Needed: the left wall of a site robot's body, low beside the arm and tall at the electrics cabinet. y runs rearward from the body's front, z up from the floor.

- Low part: y 872 to the cabinet, up to the deck's underside at z 277.
- A bow under the deck has a leg that runs down the inside of the low part, at y 1690 to 1696, z 42 to 271.
- Cabinet shell, inside: y 1953 to 2927, top z 972, upper corners 37 mm radius.
- Screws into a floor sill 40 mm high: M6 at z 20, y 1040, 1410, 1780, 2100, 2455, 2810.
- A removable cover lies over y 884 to 1936, z 5 to 263. It shares the first three sill screws; its others, M6, are at z 248 above these, and at (899,134) and (1921,134). Hands must reach in behind it.
- A fan hatch, 910 wide and 840 high, is centred at (2440,465), with sixteen M6 screws 15 mm inside its edge. Three fans pass through.
- Rain and dust; 100 a year.

The wall closes the body and carries only light covers and its share of the deck, so it is a single 3 mm DC01 sheet, laser-cut in one L-shaped outline and left flat. Its edges match the inside of the cabinet shell, including the 37 mm corners, so it can be welded in without filler strips.

Behind the low cover is an opening 760 x 168 mm. The bow's leg crosses it and leaves 660 mm free in front, still long enough for both arms. The opening starts at z 55, 15 mm above the sill, and stops 25 mm below the upper screws.

The hatch opening is 840 x 770 mm. That leaves a 35 mm lap all round for a seal and the screws. Both openings have 25 mm corners. Hands and arms pass through them, and the laser leaves their edges sharp, so these edges are broken by 0.4 mm on both faces before the wall is painted.

A 3 mm sheet is too thin for M6 threads, so the cover and hatch screws get 9 mm holes for blind rivet nuts. The sill holes are 7.5 mm, which takes up the error between two large weldments.

The part in OpenSCAD (millimetres):

```openscad
// Left body side, drawn flat: x here is the brief's y, and y here is the brief's z plus 590 (FLOOR_Z).

$fn = 96;

RIVET_NUT_HOLE = 9;  // M6
FLOOR_Z = 590;
SILL = 40;
SKIN = 3;
BODY_R = 37;
DECK_Z = 870;
DECK_START = 872;
CABINET_Y = [1950, 2930];
CABINET_Z = 1565;
SILL_SCREW_Z = FLOOR_Z + SILL / 2;
PANEL_SCREW_Z = 838;
WALL_HOLE = 7.5;
EDGE_BREAK = 0.4;  // on cut edges that a hand meets, before painting
HATCH_PITCH = 230;
COVER_EDGE = 15;
SIDE_COVER_Z = [595, 853];
SIDE_PANEL_Y = [884, 1936];
SIDE_PANEL_YS = [1040, 1410, 1780];
CABINET_SCREW_YS = [2100, 2455, 2810];
SIDE_HATCH = [840, 770];
SIDE_HATCH_AT = [2440, 1055];
HATCH_LAP = 35;
OPENING_R = 25;
UNDER_DECK = DECK_Z - SKIN;
eps = 0.01;

// A box with round upright corners, from z0 to z1; the corner radius goes from r0 to r1.
module rounded_box(low, high, z0, z1, r0, r1) {
    hull()
        for (x = [low.x + OPENING_R, high.x - OPENING_R], y = [low.y + OPENING_R, high.y - OPENING_R])
            translate([x, y, z0])
                cylinder(h = z1 - z0, r1 = r0, r2 = r1);
}

// Cutter for an opening through the skin, with its rims broken on both faces.
module opening(low, high) {
    inner = OPENING_R - eps;
    outer = OPENING_R + EDGE_BREAK + eps;
    rounded_box(low, high, -eps, SKIN + eps, OPENING_R, OPENING_R);
    rounded_box(low, high, -eps, EDGE_BREAK + eps, outer, inner);
    rounded_box(low, high, SKIN - EDGE_BREAK - eps, SKIN + eps, inner, outer);
}

module drilled(spots, d) {
    for (spot = spots)
        translate([spot.x, spot.y, -eps])
            cylinder(h = SKIN + 2 * eps, d = d);
}

// Along a side cover's top, and in the middle of each end.
function wall_nuts(span, ys) = concat(
    [for (y = ys) [y, PANEL_SCREW_Z]],
    [for (y = [span[0] + COVER_EDGE, span[1] - COVER_EDGE]) [y, (SIDE_COVER_Z[0] + SIDE_COVER_Z[1]) / 2]]
);

// The service opening behind a side cover, and the cover's screws.
module side_opening(span, ys) {
    opening([ys[0] - 10, SILL_SCREW_Z + 35], [ys[len(ys) - 1] + 10, PANEL_SCREW_Z - 25]);
    drilled([for (y = ys) [y, SILL_SCREW_Z]], WALL_HOLE);
    drilled(wall_nuts(span, ys), RIVET_NUT_HOLE);
}

module body_side() {
    front = CABINET_Y[0] + SKIN;
    rear = CABINET_Y[1] - SKIN;
    top = CABINET_Z - SKIN;
    linear_extrude(SKIN) {
        translate([DECK_START, FLOOR_Z])
            square([rear - DECK_START, UNDER_DECK - FLOOR_Z]);
        hull() {
            translate([front, FLOOR_Z])
                square([rear - front, UNDER_DECK - FLOOR_Z]);
            for (x = [front + BODY_R, rear - BODY_R])
                translate([x, top - BODY_R])
                    circle(BODY_R);
        }
    }
}

// To a whole millimetre, with halves towards the hatch's middle.
function whole(v) = sign(v) * ceil(abs(v) - 0.5);

function hatch_screws(size) =
    let (
        w = size.x / 2 + HATCH_LAP - 15,
        h = size.y / 2 + HATCH_LAP - 15,
        columns = ceil(2 * w / HATCH_PITCH),
        rows = ceil(2 * h / HATCH_PITCH)
    )
    [for (i = [0:columns], j = [0:rows])
        if (i == 0 || i == columns || j == 0 || j == rows)
            [whole(w * (2 * i / columns - 1)), whole(h * (2 * j / rows - 1))]];

module hatch_opening(size) {
    opening(-size / 2, size / 2);
    drilled(hatch_screws(size), RIVET_NUT_HOLE);
}

difference() {
    body_side();
    side_opening(SIDE_PANEL_Y, SIDE_PANEL_YS);
    drilled([for (y = CABINET_SCREW_YS) [y, SILL_SCREW_Z]], WALL_HOLE);
    translate([SIDE_HATCH_AT.x, SIDE_HATCH_AT.y, 0])
        hatch_opening(SIDE_HATCH);
}
```
